Wheel rim for a small off-road rover, forty a year. The tyre and the hub are bought or already settled. Measure across the wheel from its middle plane, outboard positive.

- Tyre: a 95 × 34 mm crawler tyre. Its beads sit on a 48 mm diameter, between 11 and 14.5 mm on either side of the middle, and are glued. A foam ring lies inside it.
- Hub: a hexagon 12 mm across flats comes from the inboard side and ends at +3 mm. An M4 × 10 screw with a 9 mm washer enters it from outside.
- Torque: 0.8 N m at most, in both directions.
- Side force at the ground: 11 N.
- Students must be able to take the wheel off with one screwdriver.
- Dry ground, gravel and grass, 5 to 35 °C.

Forty rims a year do not pay for a mould, so they are printed in ABS, solid and in 0.15 mm layers.

A 1.5 mm ridge and a 53 mm lip hold each bead from both sides on its 48 mm seat. The wall under the seat is about 2 mm thick.

The hub enters a hexagonal pocket 12.2 mm across flats, which leaves 0.1 mm at each face. The pocket is 6 mm deep. The hub presses on each of the six flats near one corner, at a lever of about 3 mm, so 0.8 N m is some 44 N a flat, spread over the pocket's depth. A 3 mm web closes the pocket, and the single M4 screw clamps it against the hub's end.

The rim is printed with its outer face down. The pocket then opens upward and needs no support, so its flats come out true. The rest does need it: only the outboard lip lies on the bed, the web's outer side hangs 6 to 10 mm above it, and the ridges and the inboard lip overhang by 1.5 and 2.5 mm. Four arc slots pierce the web, and six small hexagons stand on the outer face.

The model, in build123d:

```python
"""Rim."""

from build123d import *

PRINT_PLAY = 0.2
RIM_SEAT, RIM_LIP, RIM_WIDTH = 48, 53, 32  # 1.9 inch bead seat
RIM_FLOOR, RIM_WEB = 3, 3  # from the wheel's middle to the floor of its hexagon
RIM_SLOTS, RIM_SLOT_RADIUS, RIM_SLOT_ARC, RIM_SLOT_WIDTH = 4, 19, 34, 3
HUB_HEX = 12


def outline(corners, plane=Plane.XY):
    """A closed outline through (u, v, corner radius) or (u, v)."""
    with BuildSketch() as sketch:
        Polygon(*[corner[:2] for corner in corners], align=None)
        for u, v, *radius in corners:
            if any(radius):
                fillet(sketch.vertices().sort_by_distance((u, v, 0))[0], radius[0])
    face = sketch.face()
    return plane * (face if face.normal_at().Z > 0 else -face)


seat, lip, half, face = RIM_SEAT / 2, RIM_LIP / 2, RIM_WIDTH / 2, RIM_FLOOR + RIM_WEB
bead = [(seat, 9.5), (seat + 1.5, 9.5), (seat + 1.5, 11), (seat, 11), (seat, half - 1.5), (lip, half - 1.5), (lip, half)]
dish = [(seat - 0.5, half), (22, 14.5, 2), (21.5, 12, 1), (19.5, 11.5, 1.2), (18.5, face + 0.5, 1.5), (14.5, face + 0.5, 1), (13, face + 2.5, 1), (6.5, face + 2.5), (5.5, face)]
back = [(2.2, face), (2.2, -3), (9, -3), (9.5, RIM_FLOOR + 0.5, 1.5), (22, RIM_FLOOR + 0.5, 2), (22, -half)]
with BuildPart() as rim:
    revolve(outline([*[(r, -z) for r, z in reversed(bead)], *bead, *dish, *back], Plane.XZ), Axis.Z)
    with BuildSketch(Plane.XY.offset(RIM_FLOOR)):
        RegularPolygon((HUB_HEX + PRINT_PLAY) / 2, 6, major_radius=False, rotation=30)
    extrude(amount=-half, mode=Mode.SUBTRACT)
    with BuildSketch(Plane.XY.offset(face + 2.5)):
        with PolarLocations(9.5, 6):
            RegularPolygon(1.5, 6)
    extrude(amount=1.5)
    with BuildSketch():
        with PolarLocations(0, RIM_SLOTS):
            SlotArc(Edge.make_circle(RIM_SLOT_RADIUS, start_angle=0, end_angle=RIM_SLOT_ARC), RIM_SLOT_WIDTH)
    extrude(amount=half, mode=Mode.SUBTRACT)

result = rim.part
```
